To cool a 400 °C oven, room air enters low in its rear wall and has to reach the back of the fan impeller without mixing with oven air first. Design the passage between the two.

Datum: the fan axis where it meets the wall's inner face; heights are from the axis.

- Air inlet in the wall: 70 wide x 60 high, centred 158 below.
- Exhaust holes of 66 mm, which must stay free: 84 to each side, 158 below.
- Oven floor: 200 below.
- Impeller: back face 44.2 from the wall; blades from radius 50 to 90; hub end 42.2 from the wall; 8 mm shaft.

The wall is 0.8 mm stainless steel and can be reached from inside the oven. Thermal cycling is daily. We need 1,000 a year.

At 400 °C, welded to a stainless wall, the duct should be the same metal so that both grow together: 304, 0.8 mm, laser-cut and folded.

A pan with four walls, open toward the oven wall, makes the passage with one piece; the wall closes it. It is 98 mm wide, which leaves 2 mm to each exhaust hole. It runs from 192 below the axis, just under the air inlet, to 52 above.

The depth is 36.2 mm. That keeps 8 mm to the turning impeller and 6 mm to its hub. The channel inside is 96.4 x 35.4 = 3,413 mm², less than the inlet's 4,200 mm², so it is the duct's narrowest section; more depth would cost running clearance.

The eye is 86 mm across. Its radius of 43 mm lies inside the blades' inner radius of 50, where the impeller sucks.

The pan's four corners are closed. If the walls were no longer than their bends, neighbours would end 2.3 mm apart over their whole depth. That is about 320 mm² in all, nearly a tenth of the channel, and the fan would suck oven air in through it. So each wall runs 1.5 mm further at both ends, beyond the bend. The walls meet edge to edge, with 0.1 mm of play for folding, and the corners are TIG-welded shut from outside before the duct goes onto the wall. The weld also fills the relief, about 2 mm across, that is left at each corner between the bends.

CAD program (OpenSCAD, mm):

```openscad
/*
Intake duct. Leads room air from the intake to the back of the impeller, where it is sucked in

The brief's datum lies at x = -32, y = 257.2, z = 270; y points out through the oven's rear wall, z up.
*/

$fn = 96;
eps = 0.01;

OVEN_X = -32;
LINER_T = 0.8;
LINER_BACK = 258;
FAN_Z = 270;
IMPELLER_Y = 212;

// Intake duct
half = 49;
y = IMPELLER_Y + 9;
z0 = 78;
z1 = 322;
eye = 86;
CORNER_PLAY = 0.1;  // lets neighbouring walls pass each other as they are folded

t = LINER_T;
reach = LINER_BACK - t - y;
half_z = (z1 - z0) / 2;

function arc(centre, r, from, to) =
    let (step = sign(to - from) * 360 / $fn)
    [for (a = [from : step : to]) centre + r * [cos(a), sin(a)]];

// A right-angled bend with an inner radius of t. Its outer corner lies on the z axis;
// the sheet arrives along x and leaves along y.
module bend(length) {
    centre = [-2 * t, 2 * t];
    linear_extrude(length, center = true)
        polygon(concat(
            [[-3 * t, 0]],
            arc(centre, 2 * t, -90, 0),
            [[0, 3 * t], [-t, 3 * t]],
            arc(centre, t, 0, -90),
            [[-3 * t, t]]
        ));
}

// A wall folded up from the back plate, its outer face at x = distance.
module wall(distance, half_length) {
    length = 2 * (half_length - t - CORNER_PLAY);
    translate([distance, 0, 0]) {
        bend(2 * (half_length - 3 * t));
        // Beyond the bends the walls run on until they meet edge to edge; the corners are TIG-welded shut.
        translate([-t, 2 * t, -length / 2])
            cube([t, reach - 2 * t, length]);
    }
}

difference() {
    translate([OVEN_X, y, (z0 + z1) / 2]) {
        translate([-half + 2 * t, 0, -half_z + 2 * t])
            cube([2 * half - 4 * t, t, 2 * half_z - 4 * t]);
        for (a = [0, 180]) {
            rotate([0, a, 0]) wall(half, half_z);
            rotate([0, a + 90, 0]) wall(half_z, half);
        }
    }
    translate([OVEN_X, y - eps, FAN_Z])
        rotate([-90, 0, 0])
            cylinder(d = eye, h = t + 2 * eps, $fn = 240);
}
```
